Two M12 bolts squeeze a stack of busbars, contact plates and insulators. At the far side something must take both threads and spread their pull over the contacts. Dimensions are in mm from the middle of the joint.

- Bolts: M12 x 1.75, class 10.9, 34 above and below the middle, 38 kN each. They are tightened from the front only, with nobody holding the back.
- Contacts: two zones, from 18 to 49 either side of the middle. Between them the stack is hollow and must not be pressed.
- Bearing face: a 3 thick steel plate, flat over 159 along the bars and 123 high, but for a pin of 6 diameter that stands 1 proud, 38 to one side of the middle and 50 above it.
- Depth: 22 from that plate to the cover behind.
- The bolts may be slackened and retightened in service.
- Indoors, behind sealed covers.
- Quantity: 400 a year.

One bar tapped for both bolts cannot turn, so no spanner is needed at the back. It is C45 steel, sawn to 115 mm from 65 x 18 flat, milled, drilled, tapped and zinc plated.

The face towards the stack is milled 0.5 mm deep over the middle 55 mm. This leaves two lands 5 mm wide, centred 30 mm from the bolts' line, which lies over the contacts. Each land presses with 38,000/(5 x 115), about 66 MPa.

The bar bends between its lands. The moment is 38 kN x 30 mm = 1,140 N m. At the bolt holes the section is 91 x 17.5 mm, which gives about 245 MPa. A 10 mm bar with the same hollow would reach about 830 MPa, and C45 would yield. Bending takes up only a few hundredths of a millimetre of the 0.5 mm hollow, so the middle stays clear.

The threads are 17.5 mm long, nearly 1.5 diameters. The bar leaves 4 mm to the cover, and its edge passes the pin by 2.5 mm.

CAD program (build123d, mm):

```python
"""Nut bar, laid flat: x runs along the busbars, y is the joint's vertical, and z runs from the face towards the stack (z = 0) to the cover."""

from build123d import *

BOLT_Z = 34
CLAMP_W, CLAMP_L, HOLLOW_W, HOLLOW_DEPTH = 65, 115, 55, 0.5
NUT_BAR_T = 18
BOLT_D = 12
BOTH = (1, -1)
BOLTS = [(0, s * BOLT_Z) for s in BOTH]
thickness = NUT_BAR_T
hole = BOLT_D

with BuildPart() as bar:
    with BuildSketch():
        Rectangle(CLAMP_W, CLAMP_L)
        with Locations(BOLTS):
            Circle(hole / 2, mode=Mode.SUBTRACT)
    extrude(amount=thickness)
    Box(HOLLOW_W, CLAMP_L, 2 * HOLLOW_DEPTH, mode=Mode.SUBTRACT)

result = bar.part
```
